A tall basin mixer is held from beneath by two nuts, and this part spreads their pull over the board. Sizes are taken from the mixer's axis.

- The board is wood-based and has a 35 mm hole on the axis.
- Two M6 studs come down through the hole, 12.5 mm in front of the axis and 12.5 mm behind it.
- Two hoses, 10 mm thick, hang through it as well, 5.75 mm to the left and right. Their end nuts, 22 mm across, are already on, and the hoses may be connected, when this part is fitted.
- The wall is 36 mm behind the axis.
- Someone leaning on the spout puts 350 N on the rear stud.
- The fitter works overhead, with little light, in a damp cabinet.
- 3,000 a year are needed.

Because the hoses are already in place, a closed ring cannot be threaded on. I make a horseshoe that slides in from the side. Its slot is 11 mm wide for the 10 mm hoses and ends 11.25 mm past the axis, just beyond the far hose.

The outside is 54 mm across: 9.5 mm of bearing around the 35 mm hole, and 9 mm free to the wall. Stud holes are 6.6 mm, easy to find by feel.

The slot leaves a neck 15.75 mm wide, which is the weakest section. If the plate bears only at its rim, 350 N acts 14.5 mm outside the stud. In 4.76 mm steel that makes 350 × 14.5 / 59.5 = 85 MPa, far below the yield of S355, and leaves room for the nuts' preload.

The flat shape comes straight off the laser. The slot's open corners are rounded to 2 mm to spare the hoses and fingers; tumbling removes burrs, and zinc plating keeps rust away.

The part in OpenSCAD (millimetres):

```openscad
// Clamp washer.

$fn = 96;

braid_d = 10;
hose_pitch = 11.5;
stud_d = 6;
studs = [[0, -12.5], [0, 12.5]];
clamp_d = 54;
clamp_t = 4.76;
mouth_r = 2;

module slot(length, d) {
    hull()
        for (side = [-1, 1])
            translate([side * (length - d) / 2, 0])
                circle(d = d);
}

module washer() {
    linear_extrude(clamp_t)
        difference() {
            // round the two corners at the mouth of the slot
            offset(r = mouth_r) offset(delta = -mouth_r)
                difference() {
                    circle(d = clamp_d);
                    translate([clamp_d / 2 - hose_pitch / 2, 0])  // it slides on past the hoses
                        slot(clamp_d + braid_d + 1, braid_d + 1);
                }
            for (p = studs)
                translate(p)
                    circle(d = stud_d + 0.6);
        }
}

washer();
```
